Background: a finger tendon for a hand orthosis is a chain of pinned links, curled by a core pushed above the pins. This is the link next to the fixed clip.

Datum: the rear pin, with x along the chain and y up.
- Rear: the clip's tongue, 9.5 mm wide, on a 2.5 mm pin. Swing 2.9° back and 26° forward, stopped hard both ways.
- Front: the next link on a like pin at x = 13.5; its fork is 9.4 mm wide and turns 22° forward.
- Core, 1.5 mm: at y = 11 over the rear pin and 9.6 over the front one.
- Two spring strands, 1.5 mm: y = 7.5, 4 mm each side.
- A sock encloses the chain: 14 mm wide inside, from y = -3.6 to 13.4.
- Side load: 28 N, 100 mm beyond the front pin.
- One per product, 100 a year.

At 100 a year a mould for this one link would never pay, and its curved core bore would be hard to mould anyway. It is sintered in PA12. The pin holes are drilled: 2.6 mm in the rear fork, where the pin turns, and 2.45 mm in the front tongue, where it is pressed.

The front tongue is 9 mm wide, which leaves 0.2 mm a side in the next fork. At its pin hole the side load gives 28 x 100 / (4.55 x 9² / 6) = 46 MPa, against 48 for the material along its layers: it holds, with only 5% to spare. Across the layers the material bears only about 42, so the link must be sintered with x level.

The stops are faces of the link itself. The rear face leans by 2.9° and meets the clip; the fork's roof meets the clip's tongue at 26°. The rear face touches only from 11 mm above the pin, because print error there turns the stop least.

Core and strands run in 2 mm bores with flared mouths for threading. The core's bore is arched by 0.3 mm, midway between its straight and curled shapes.

The model, in CadQuery:

```python
"""First link."""

import math
import cadquery as cq

PITCH, PIN_Y = 13.5, 4.1
BENDS = (20, 17)  # degrees at each pin, round the fruit
LEVERS = (11, 9.6)  # the core above each pin
SHUT_BEND = 26, 22  # the tongues stop them here, with the rings short of the nose
BACK_CURL = 0.26  # degrees for each mm of lever, where the links' faces meet and the hand is flat
BACK_LAND, SHUT_LAND, HINGE_RELIEF = 11, 5.5, 0.4  # the stop faces meet only from so far above and before the pin, and fall away by so much toward it
DEPTH = 18
WIDTH, CORNER, CLOTH = 15, 3, 0.5
TONGUES = (9.5, 9)  # widths, for 28 N sideways on the nose; each is too wide for the next fork, so the links go together in one order only
EYE_R, TONGUE_REACH = 3.5, 7.3  # round the pin, and past it
DOWEL_TIGHT = 2.45
DOWEL_FREE = 2.6
CHANNEL_D = 2
STRAND_Y = 7.5
STRAND_Z = 4
PLAY, SLIDING_PLAY = 0.2, 0.3  # a side, between printed pieces that are pushed together, and that move


def tendon_arc(bend):
    """The finger section in an arc over a pin at the origin, back from the middle of the pin's link."""
    section = (
        cq.Sketch()
        .push([(DEPTH / 2 - PIN_Y, 0)])
        .rect(DEPTH - 2 * CLOTH, WIDTH - 2 * CLOTH)
        .reset()
        .vertices()
        .fillet(CORNER - CLOTH)
    )
    centre = -PITCH / 2 / math.tan(math.radians(bend / 2))
    return (
        cq.Workplane("YZ", origin=(PITCH / 2, 0, 0))
        .placeSketch(section)
        .revolve(bend, (centre, 0), (centre, 1))
    )


def forked_blank():
    """The body of the link, on its rear pin. Its rear face stops the opening, the roof of its fork the closing."""
    lean, reach = math.tan(math.radians(BACK_CURL * LEVERS[0])), TONGUE_REACH + SLIDING_PLAY
    body = tendon_arc(BENDS[0]).union(
        tendon_arc(BENDS[1]).rotate((0, 0, 0), (0, 0, 1), -BENDS[1]).translate((PITCH, 0, 0))
    )
    fork = (
        cq.Workplane("XY")
        .polyline([(-reach, -DEPTH), (reach, -DEPTH), (reach, EYE_R), (SHUT_LAND, EYE_R), (0, EYE_R + HINGE_RELIEF), (-reach, EYE_R + HINGE_RELIEF)])
        .close()
        .extrude(TONGUES[0] / 2 + PLAY, both=True)
    )
    return (
        cq.Workplane("XY")
        .polyline([(0, -EYE_R), (PITCH, -EYE_R), (PITCH, DEPTH), (lean * DEPTH, DEPTH), (lean * BACK_LAND, BACK_LAND), (HINGE_RELIEF, 0)])
        .close()
        .extrude(WIDTH, both=True)
        .union(cq.Workplane("XY").circle(EYE_R).extrude(WIDTH, both=True))
        .intersect(body)
        .cut(fork)
        .cut(cq.Workplane("XY").circle(DOWEL_FREE / 2).extrude(WIDTH, both=True))
    )


def tongue():
    shut = math.radians(SHUT_BEND[1])
    heel, toe = [
        (x * math.cos(shut) + EYE_R * math.sin(shut), EYE_R * math.cos(shut) - x * math.sin(shut))
        for x in (0, TONGUE_REACH)
    ]
    return (
        cq.Workplane("XY")
        .polyline([(-1, -EYE_R), (0, -EYE_R), (toe[0], 0.5 - EYE_R), toe, heel, (0, EYE_R), (-1, EYE_R)])
        .close()
        .extrude(TONGUES[1] / 2, both=True)
        .intersect(cq.Workplane("XY").circle(TONGUE_REACH).extrude(WIDTH, both=True))
        .edges("%CIRCLE")
        .chamfer(0.4)
    )


def cheek_room():
    """Room on both sides of a tongue for the next fork, and the pin's hole."""
    return (
        cq.Workplane("XY")
        .center(0, -EYE_R)
        .slot2D(2 * EYE_R + 2 * (EYE_R + SLIDING_PLAY), 2 * (EYE_R + SLIDING_PLAY), 90)
        .extrude(WIDTH, both=True)
        .cut(cq.Workplane("XY").box(2 * DEPTH, 2 * DEPTH, TONGUES[1]))
        .union(cq.Workplane("XY").circle(DOWEL_TIGHT / 2).extrude(WIDTH / 2, both=True))
    )


def bore_mouth(start, direction):
    """To thread a core or strand by; it stands 1 mm before its face."""
    return cq.Workplane(obj=cq.Solid.makeCone(CHANNEL_D / 2 + 0.7, CHANNEL_D / 2 - 0.3, 3, start, direction))


def core_way(start, end, rise):
    """The core's bore is arched, half way between its straight and its curled shape."""
    start, end = cq.Vector(*start), cq.Vector(*end)
    past = (end - start).normalized()
    middle = (start + end) * 0.5 + cq.Vector(-past.y, past.x, 0) * rise
    path = cq.Edge.makeThreePointArc(start - past, middle, end + past)
    mouth, direction = path.startPoint(), path.tangentAt(0)
    return (
        cq.Workplane(cq.Plane(mouth, (0, 0, 1), direction))
        .circle(CHANNEL_D / 2)
        .sweep(path)
        .union(bore_mouth(mouth, direction))
    )


link = forked_blank()

# the spring strands' bores
for side in (-1, 1):
    start = cq.Vector(-1, STRAND_Y, side * STRAND_Z)
    link = link.cut(cq.Workplane("YZ", origin=start).circle(CHANNEL_D / 2).extrude(2 * DEPTH))
    link = link.cut(bore_mouth(start, cq.Vector(1, 0, 0)))

link = (
    link.union(tongue().translate((PITCH, 0, 0)))
    .cut(cheek_room().translate((PITCH, 0, 0)))
    .cut(core_way((0, LEVERS[0]), (PITCH, LEVERS[1]), 0.3))
)

result = link
```
